Two spray pumps of 390 g and a 140 g flow meter need a carrier at the front of a spraying drone. It fixes to the rear face of the front cross beam, at four M3 threads 150 mm apart across and 14 mm apart in height, and to an 18 mm brace tube whose top lies 261 mm below the beam's axis and whose own axis lies 58 mm ahead of that face, with two M4 bolts 120 mm apart. The pumps stand forward, 185 mm below the beam's axis and 45 mm to either side of the middle, each on four M4 threads 54 x 44 mm apart, and the meter 100 mm below it on two M4 threads 84 mm apart. Behind the face only 8.5 mm is free before the tank. Spray and vibration are constant; 500 a year.

With 8.5 mm of room behind it, the carrier has to be a sheet. I use 2 mm 5052-H32, which bends without cracking and resists the wet. It is laser cut, bent once, tumbled and anodised. The 2.2 mm high button heads of the pump screws then still clear the tank by 4.3 mm.

The plate is 170 mm wide. It hangs flat on the beam's face, and at the bottom a toe turns forward and rests on top of the brace. The 920 g of pumps and meter are thus held at both ends, where a plate hung from the beam alone would swing. The inside of the bend has a 2 mm radius.

All pump and meter holes are cut in the same flat blank, so the units line up without adjustment. Two windows, 120 x 66 and 120 x 24 mm with 10 mm corners, lie clear of the screws and take out about 57 g.

The model, in FreeCAD:

```python
"""Pump plate. Hangs on the front cross beam's rear face and stands on the brace.
The origin lies on the ground under the aircraft's middle: the nose points to -x, and z is the height above the ground."""

import math
import FreeCAD as App
import Part
from FreeCAD import Vector

DECK = 485  # height of the beams' and arms' axes
BEAM_W = 25
END_X = 285
PLATE_SCREWS = (75, 7)
SHEET = 2
ROOT = (291, 234)
ARM_ANGLE = 55
BRACKET_H = 62
LEG_AT = -26
COLLAR_D = 40
SOCKET_FLANGE = (56, 6)
LEG_X = ROOT[0] + LEG_AT * math.cos(math.radians(ARM_ANGLE))
LEG_TOP = DECK - BRACKET_H / 2
SKID = [(LEG_X, LEG_TOP - SOCKET_FLANGE[1]), (LEG_X, 400), (345, 165), (320, COLLAR_D / 2), (192, COLLAR_D / 2), (103, 122)]  # corners of one half
BRACE_Z = 215
BRACE_D = 18
BRACE_X = SKID[1][0] + (SKID[2][0] - SKID[1][0]) * (SKID[1][1] - BRACE_Z) / (SKID[1][1] - SKID[2][1])
PUMP_Y, PUMP_Z, PUMP_HOLES, METER_Z, METER_HOLE = 45, 300, (27, 22), 385, 42
PLATE_W, PLATE_TOP, PLATE_TOE, PLATE_BOLT_Y = 170, 497, 348, 60
PLATE_WINDOWS = [(440, 120, 66), (252, 120, 24)]


def both(x, y):
    """The four places mirrored about both axes."""
    return [(i * x, j * y) for i in (1, -1) for j in (1, -1)]


def bore(d, depth, way, places):
    """Cutters for holes that start at each place and run along way."""
    return [Part.makeCylinder(d / 2, depth, place, way) for place in places]


def pump_screws():
    """y and z, on the pump plate."""
    return [(s * PUMP_Y + y, PUMP_Z + z) for s in (1, -1) for y, z in both(*PUMP_HOLES)] + [(s * METER_HOLE, METER_Z) for s in (1, -1)]


def plate_screws():
    """y and z, on the front cross beam."""
    return [(y, DECK + z) for y, z in both(*PLATE_SCREWS)]


x, z = BEAM_W / 2 - END_X, BRACE_Z + BRACE_D / 2

# L-shaped edge, with both bend radii about one centre
side = -PLATE_W / 2
bend_x, bend_z = x - SHEET, z + 2 * SHEET
slant = math.sqrt(0.5)
top_in = Vector(x, side, PLATE_TOP)
in_up = Vector(x, side, bend_z)
in_mid = Vector(bend_x + SHEET * slant, side, bend_z - SHEET * slant)
in_toe = Vector(bend_x, side, z + SHEET)
toe_top = Vector(-PLATE_TOE, side, z + SHEET)
toe_low = Vector(-PLATE_TOE, side, z)
out_toe = Vector(bend_x, side, z)
out_mid = Vector(bend_x + 2 * SHEET * slant, side, bend_z - 2 * SHEET * slant)
out_up = Vector(x + SHEET, side, bend_z)
top_out = Vector(x + SHEET, side, PLATE_TOP)
edge = Part.Wire([
    Part.makeLine(top_in, in_up),
    Part.Arc(in_up, in_mid, in_toe).toShape(),
    Part.makeLine(in_toe, toe_top),
    Part.makeLine(toe_top, toe_low),
    Part.makeLine(toe_low, out_toe),
    Part.Arc(out_toe, out_mid, out_up).toShape(),
    Part.makeLine(out_up, top_out),
    Part.makeLine(top_out, top_in),
])
plate = Part.Face(edge).extrude(Vector(0, PLATE_W, 0))

cutters = []
for z_mid, width, height in PLATE_WINDOWS:
    window = Part.makeBox(SHEET, width, height, Vector(x, -width / 2, z_mid - height / 2))
    corners = [e for e in window.Edges if e.BoundBox.XLength > SHEET / 2]
    cutters.append(window.makeFillet(10, corners))
cutters += bore(4.5, SHEET, Vector(-1, 0, 0), [Vector(x + SHEET, y, h) for y, h in pump_screws()])
cutters += bore(3.4, SHEET, Vector(-1, 0, 0), [Vector(x + SHEET, y, h) for y, h in plate_screws()])
cutters += bore(5, SHEET, Vector(0, 0, -1), [Vector(-BRACE_X, s * PLATE_BOLT_Y, z + SHEET) for s in (1, -1)])

result = plate.cut(cutters)
Part.show(result)
```
